The core of a tapping adapter holds a tap (shank 10 mm, square 8, 11 long) against 16 Nm and 300 N of thrust. Positions run forward from the chuck's end face. Behind it, a 19 g6 shank reaches -21.5, with a latch groove of radius 2, 16.6 at the root, at -17.2. Six 3.97 mm balls at 4.5 seat with their centres 9.985 off the axis, and must rise 1.2 to slip, harder in reverse. Their ring, bored 19.06, ends at 7.4; a sleeve bored 22.4 follows, then from 8.6 springs bored 19.3. A bush, stem 14.47, reaches back to 9.8 and slides 3 mm inward until its flange at 23.5 stops. Its three 3 mm balls at 15.7 must wedge on the shank at 0.07 friction. A 15.4 mm snap ring of 0.8 wire stops it at 18.6. Its 12.5 mm coil spring starts at 5. Yearly: 3,000.

Balls roll and wedge on this part, so it is 16MnCr5, turned, case-hardened and ground.

The six pockets and the track between them are one groove of 2 mm radius. Flanks start at 44 degrees in tapping and 51 in reverse, and blend into the track so that no ball meets an edge. At least 1.4 mm of wall stays under the groove.

The square is broached through. An 8.3 mm pilot leaves only the corners to cut, and the 12 mm rear bore clears them. A 118 degree cone leads the tap in and takes its shoulders.

In front, two 14.5 mm lands guide the bush. Between them a cone of 8 degrees a side wedges the balls, which needs a friction of tan 4 = 0.07. It opens into a 16.5 mm recess, where they clear the shank by 0.25 mm. A square shoulder at 18.6 catches the snap ring, and a chamfer at the mouth closes that ring on its way in. The 21 mm collar stands 0.1 mm from the ball ring.

CAD program (OpenSCAD, mm):

```openscad
// Body.

$fn = 96;

EDGE = 0.3;  // small chamfers
ROOT_R = 0.5;  // inside corners of hardened pieces
SHANK_D = 18.99;
SHANK_END = -21.5;
BEAD_D = 18.8;
BEAD_R = 1.8;
BEAD_BLEND = 1;
LATCH_Z = -17.2;  // groove for the chuck's balls
LATCH_R = 2;
LATCH_D = 16.6;
SQUARE = 8.1;
SQUARE_R = 0.5;
PILOT_D = 8.3;
LEAD_D = 10.4;  // the cone that leads the square in, and on which the tap's shoulders stop
LEAD_POINT = 118;
NOSE_D = 19;
NOSE_Z = 20.5;
NOSE_EDGE = 0.6;
COLLAR_D = 21;
COLLAR_Z = 7.5;
COLLAR_END = 8.4;
RELIEF_W = 0.8;  // grinding reliefs
RELIEF_DEPTH = 0.2;
REAR_BORE_D = 12;
REAR_BORE_Z = -8;
DRILL_POINT = 140;
SEAT_D = 13;  // spring seat
SEAT_Z = 5;
GUIDE_D = 14.5;
GUIDE_Z = 6.5;
GUIDE_EDGE = 0.5;  // its chamfer closes the stop ring on the way in
RECESS_D = 16.5;
RECESS_Z = 11.1;
CONE_D = 15.5;  // lock cone: small end
CONE_Z = 16.4;
CONE_ANGLE = 8;  // degrees a side; it grips with a friction of 0.07 or more
SHOULDER_Z = 18.6;  // stops an empty bush by its stop ring
BALLS = 6;
BALL_Z = 4.5;
POCKET_R = 2;  // the groove's radius
POCKET_AT = 10;  // its centre in a pocket
LIFT = 1.2;  // its rise to the track
TAPPING_CREST = 1.2;  // radii of the flanks, which start at 44 and 51 degrees
REVERSE_CREST = 0.6;
TRACK_AT = POCKET_AT + LIFT;
SMALL_FN = 32;  // facets of the small rounds
eps = 0.01;

// Where the lock cone has the diameter d.
function cone_z(d) = CONE_Z - (d - CONE_D) / 2 / tan(CONE_ANGLE);

// Half section of a turned piece, from [diameter, z] corners.
function outline(corners) = [for (c = corners) [c[0] / 2, c[1]]];

// Points of an arc, less the first and last few to skip; small radii get fewer.
function arc(centre, r, from, to, skip = 0) =
    let (n = ceil(abs(to - from) / 360 * 24 * sqrt(r)))
    [for (i = [skip : n - skip])
        let (a = from + (to - from) * i / n)
        centre + r * [cos(a), sin(a)]];

point_z = REAR_BORE_Z + (REAR_BORE_D - PILOT_D) / 2 / tan(DRILL_POINT / 2);
lead_z = SEAT_Z - (LEAD_D - PILOT_D) / 2 / tan(LEAD_POINT / 2);
relief_d = SHANK_D - 2 * RELIEF_DEPTH;
relief_z = COLLAR_Z - RELIEF_W;

// The latch groove and the roundings of its two edges.
latch_x = LATCH_D / 2 + LATCH_R;
blend_x = BEAD_D / 2 - BEAD_BLEND;
blend_angle = acos((latch_x - blend_x) / (LATCH_R + BEAD_BLEND));
blend_z = LATCH_Z - (LATCH_R + BEAD_BLEND) * sin(blend_angle);
root_x = SHANK_D / 2 - ROOT_R;
root_angle = acos((latch_x - root_x) / (LATCH_R + ROOT_R));
root_z = LATCH_Z + (LATCH_R + ROOT_R) * sin(root_angle);

// Half section of the body, with the balls' track.
module section() {
    difference() {
        polygon(concat(
            outline([[REAR_BORE_D, SHANK_END + EDGE], [REAR_BORE_D + 2 * EDGE, SHANK_END]]),
            arc([BEAD_D / 2 - BEAD_R, SHANK_END + BEAD_R], BEAD_R, -90, 0),
            arc([blend_x, blend_z], BEAD_BLEND, 0, blend_angle),
            arc([latch_x, LATCH_Z], LATCH_R, 180 + blend_angle, 180 - root_angle, skip = 1),
            arc([root_x, root_z], ROOT_R, -root_angle, 0),
            outline([
                [SHANK_D, relief_z], [relief_d, relief_z], [relief_d, COLLAR_Z],
                [COLLAR_D, COLLAR_Z], [COLLAR_D, COLLAR_END], [NOSE_D, COLLAR_END],
                [NOSE_D, NOSE_Z - NOSE_EDGE], [NOSE_D - 2 * NOSE_EDGE, NOSE_Z],
                [GUIDE_D + 2 * GUIDE_EDGE, NOSE_Z], [GUIDE_D, NOSE_Z - GUIDE_EDGE],
                [GUIDE_D, SHOULDER_Z], [CONE_D, SHOULDER_Z], [CONE_D, CONE_Z],
                [RECESS_D, cone_z(RECESS_D)], [RECESS_D, RECESS_Z],
                [GUIDE_D, RECESS_Z], [GUIDE_D, GUIDE_Z], [SEAT_D, GUIDE_Z]
            ]),
            arc([SEAT_D / 2 - ROOT_R, SEAT_Z + ROOT_R], ROOT_R, 0, -90),
            outline([
                [LEAD_D, SEAT_Z], [PILOT_D, lead_z], [PILOT_D, point_z], [REAR_BORE_D, REAR_BORE_Z]
            ])
        ));
        translate([TRACK_AT, BALL_Z])
            circle(POCKET_R, $fn = SMALL_FN);
    }
}

// The inner half of the groove's section.
module half() {
    intersection() {
        circle(POCKET_R, $fn = SMALL_FN);
        translate([-2 * POCKET_R, -2 * POCKET_R])
            square([2 * POCKET_R, 4 * POCKET_R]);
    }
}

// A flank of the pocket on +X (side 1 in tapping, -1 in reverse), from the track to the seat.
module flank(crest, side) {
    swing = crest + POCKET_R;
    hub = TRACK_AT - swing;
    span = acos((pow(POCKET_AT, 2) + pow(hub, 2) - pow(swing, 2)) / (2 * POCKET_AT * hub));
    slope = acos((pow(POCKET_AT, 2) + pow(swing, 2) - pow(hub, 2)) / (2 * POCKET_AT * swing));
    rotate(side * span)
        translate([hub, 0, 0])
            rotate_extrude(angle = -side * (span + slope), $fn = 48)
                translate([swing, 0])
                    half();
}

// A pocket of the clutch groove: the reverse flank, the seat and the tapping flank.
module pocket() {
    flank(REVERSE_CREST, -1);
    translate([POCKET_AT, 0, 0])
        sphere(POCKET_R, $fn = SMALL_FN);
    flank(TAPPING_CREST, 1);
}

module body() {
    difference() {
        rotate_extrude()
            section();
        union() {
            translate([0, 0, REAR_BORE_Z - eps])
                linear_extrude(SEAT_Z - REAR_BORE_Z + 2 * eps)
                    offset(r = SQUARE_R, $fn = SMALL_FN)
                        square(SQUARE - 2 * SQUARE_R, center = true);
            for (i = [0 : BALLS - 1])
                rotate(i * 360 / BALLS)
                    translate([0, 0, BALL_Z])
                        pocket();
        }
    }
}

body();
```
